A robot finger's knuckle needs a link between its axle and the small servo that swings the finger sideways. Origin on the axle: x along it, y to the back, z toward the fingertip.

The axle is 12 mm, with a 12.07 mm seat from x -9 to 3.8. A gear of 14.4 mm radius fills x 3.8 to 9.3 on the back and heel sides. Its hub has a driving flat 7 mm from the axis, facing the fingertip and leaning 35° toward the palm. The axle has an M2.5 cross thread at x -5.8, square to that flat. A bearing's inner ring stands at x -9.6. A pinion of 7.6 mm radius, held in the palm within x 4.1 to 9.3, meshes with the gear; in the tightest digit, held straight, its centre is at y 19.8, z -5.25. The knuckle bends 110° forward and 20° back.

The servo's shaft lies along y at z 25. Its horn face is at y -5, with four holes on 12 mm. Its case, 20 mm wide with 2 mm corner radii, starts 9.5 mm heelward of the shaft and swings 30° each way. At its back a 7.8 mm pivot reaches from y 21 to 27.5. A tendon comes from the back, bends round the axle's heel side 5 mm from its centre, and leaves on the palm side toward the fingertip.

Worst load: 1.9 N m about the axle. 300 a year.

The part is a fork: a hub on the axle, a front arm for the horn and a rear arm for the pivot. If the arms share the 1.9 N m as a couple over 32.75 mm, each takes 58 N. The web to the rear arm is 2.8 mm thick and 12.6 mm wide, and the force acts about 16 mm out. That gives 58 x 16/(12.6 x 2.8²/6) = 56 MPa. It is too much for printed plastic and little for 7075-T6, so I mill it from a block in four set-ups.

The web has little room to grow upward. At 30° the servo's corner comes down to z 12.5, and the web's top is at z 11. The rear arm's stem is 7.6 mm wide, to pass beside the pinion when the knuckle bends back.

The bore is 12.1 mm, so it passes the journal freely and slides onto the seat. A face on the gear side bears on the driving flat, and a slanted cross hole takes the bolt. An open slot, 2.5 mm wide, lets the tendon through.

CAD program (OpenSCAD, mm):

```openscad
// Carrier.

$fn = 96;
eps = 0.01;

LEAD_IN = 0.3;  // chamfer at the bore's mouth
XC_HORN_PCD = 12;
GEAR_IN = 3.8;
SECTOR = 55;
KEY_FLAT = 7;
KEY_PLAY = 0.05;
SHOULDER_D = 13.4;
END_PLAY = 0.1;
HUB_BORE = 12.1;
HOLDER_IN = 9.6;
HOLDER_R = 11;
SLOT_W = 2.5;
SLOT_FLOOR = [[HOLDER_R, 1.5], [-4.5, 1.5], [-9, 21]];  // the tendon's way through the hub is an open slot
SWING_Z = 25;
HUB_R = 8;
HUB_FLAT = 7.7;
ARM_W = 17.6;
ARM_T = 3;
WEB_Z = [8.2, 11];
REAR_Y = [25, 27.5];
REAR_R = 6;
REAR_BEVEL = 3;
STEM_Y = 21.5;
CARRIER_FILLET = 3.2;
CROSS_BOLT_X = -5.8;
CROSS_HOLE_D = 2.7;
CROSS_DEPTH = 16.7;
SPACER_D = 8;
HORN_SEAT = 1.3;
DRILL_POINT = 0.75;

hand = 1;

half = ARM_W / 2;

// A (y, z) outline extruded between two ends on the x axis.
module slab(ends) {
    translate([ends[0], 0, 0])
        rotate([90, 0, 90])
            linear_extrude(ends[1] - ends[0])
                children();
}

// Rounds the inner corners of an outline.
module fillet_inner(r) {
    offset(r = -r) offset(delta = r) children();
}

// Clearance hole from the face that is clamped, outward, with room for the head.
module screw_hole(d, grip, head_d, head_room) {
    translate([0, 0, -eps]) cylinder(d = d, h = grip + 2 * eps);
    translate([0, 0, grip]) cylinder(d = head_d, h = head_room);
}

// Seen along the axle, as (y, z): hub, front arm, web and rear arm.
module carrier_outline() {
    front = -HUB_R;
    inner = ARM_T - HUB_R;
    difference() {
        fillet_inner(CARRIER_FILLET) {
            polygon([
                [front, 0], [0, 0], [0, WEB_Z[0]],
                [REAR_Y[1] - REAR_BEVEL, WEB_Z[0]],
                [REAR_Y[1], WEB_Z[0] + REAR_BEVEL],
                [REAR_Y[1], SWING_Z + REAR_R],
                [REAR_Y[0], SWING_Z + REAR_R],
                [REAR_Y[0], WEB_Z[1]],
                [inner, WEB_Z[1]],
                [inner, SWING_Z + ARM_W / 2],
                [front, SWING_Z + ARM_W / 2]
            ]);
            circle(HUB_R);
        }
        rotate(-SECTOR)
            translate([HUB_FLAT, -HUB_R / 2])
                square([2, HUB_R]);
    }
}

// Seen from the back, as (x, z): an eye on a stem that clears the gears beside it.
module rear_arm_outline() {
    fillet_inner(CARRIER_FILLET) {
        translate([-GEAR_IN, 0]) square([2 * GEAR_IN, SWING_Z]);
        translate([0, SWING_Z]) circle(REAR_R);
    }
}

// The height of the carrier's face that the axle gear's key flat bears on.
function key_face(y) = (KEY_FLAT + KEY_PLAY + y * cos(SECTOR)) / sin(SECTOR);

module gear_room() {
    y0 = -HUB_R - 1;
    y1 = STEM_Y + eps;
    slab([GEAR_IN, half + 1])
        polygon([[y0, key_face(y0)], [y1, key_face(y1)], [y1, -HUB_R - 1], [y0, -HUB_R - 1]]);
}

// What is cut away around the rear arm.
module rear_trim() {
    difference() {
        translate([-half - 1, STEM_Y, 0])
            cube([ARM_W + 2, REAR_Y[1] - STEM_Y + 1, 40]);
        translate([0, REAR_Y[1] + 2, 0])
            rotate([90, 0, 0])
                linear_extrude(REAR_Y[1] - STEM_Y + 3)
                    rear_arm_outline();
    }
}

// What is cut away around the front arm's round end.
module front_trim() {
    difference() {
        translate([-half - 1, -HUB_R - 1, SWING_Z])
            cube([ARM_W + 2, ARM_T + 2, 15]);
        translate([0, ARM_T - HUB_R + 2, SWING_Z])
            rotate([90, 0, 0])
                cylinder(d = ARM_W, h = ARM_T + 4);
    }
}

module cross_hole() {
    translate([CROSS_BOLT_X, 0, 0])
        rotate([90 - SECTOR, 0, 0])
            translate([0, 0, -HUB_FLAT])
                rotate_extrude()
                    polygon([
                        [0, -1], [CROSS_HOLE_D / 2, -1],
                        [CROSS_HOLE_D / 2, CROSS_DEPTH],
                        [0.1, CROSS_DEPTH + DRILL_POINT],
                        [0, CROSS_DEPTH + DRILL_POINT]
                    ]);
}

module carrier() {
    difference() {
        union() {
            slab([-half, half]) carrier_outline();
            // the inner ring's shoulder
            translate([END_PLAY - HOLDER_IN, 0, 0])
                rotate([0, 90, 0])
                    cylinder(d = SHOULDER_D, h = HOLDER_IN - END_PLAY - half + 1);
        }

        gear_room();  // room for the gears
        rear_trim();
        front_trim();

        // hub bore and its lead-in
        translate([-HOLDER_IN, 0, 0])
            rotate([0, 90, 0])
                cylinder(d = HUB_BORE, h = HOLDER_IN + GEAR_IN + eps);
        translate([GEAR_IN - 2 * LEAD_IN, 0, 0])
            rotate([0, 90, 0])
                cylinder(d1 = HUB_BORE - 2 * LEAD_IN,
                         d2 = HUB_BORE + 2 * LEAD_IN + 2 * eps,
                         h = 2 * LEAD_IN + eps);

        // rear arm's eye
        translate([0, REAR_Y[0] - 1, SWING_Z])
            rotate([-90, 0, 0])
                cylinder(d = SPACER_D, h = ARM_T + 1);

        // horn screws
        for (a = [45, 135, 225, 315])
            translate([XC_HORN_PCD / 2 * cos(a), ARM_T - HUB_R, SWING_Z + XC_HORN_PCD / 2 * sin(a)])
                rotate([90, 0, 0])
                    screw_hole(2.2, HORN_SEAT, 4, ARM_T);

        // tendon slot
        slab([-SLOT_W / 2, SLOT_W / 2])
            polygon(concat(SLOT_FLOOR, [[SLOT_FLOOR[2][0], -HOLDER_R], [HOLDER_R, -HOLDER_R]]));

        cross_hole();
    }
}

if (hand < 0)
    mirror([1, 0, 0]) carrier();
else
    carrier();
```
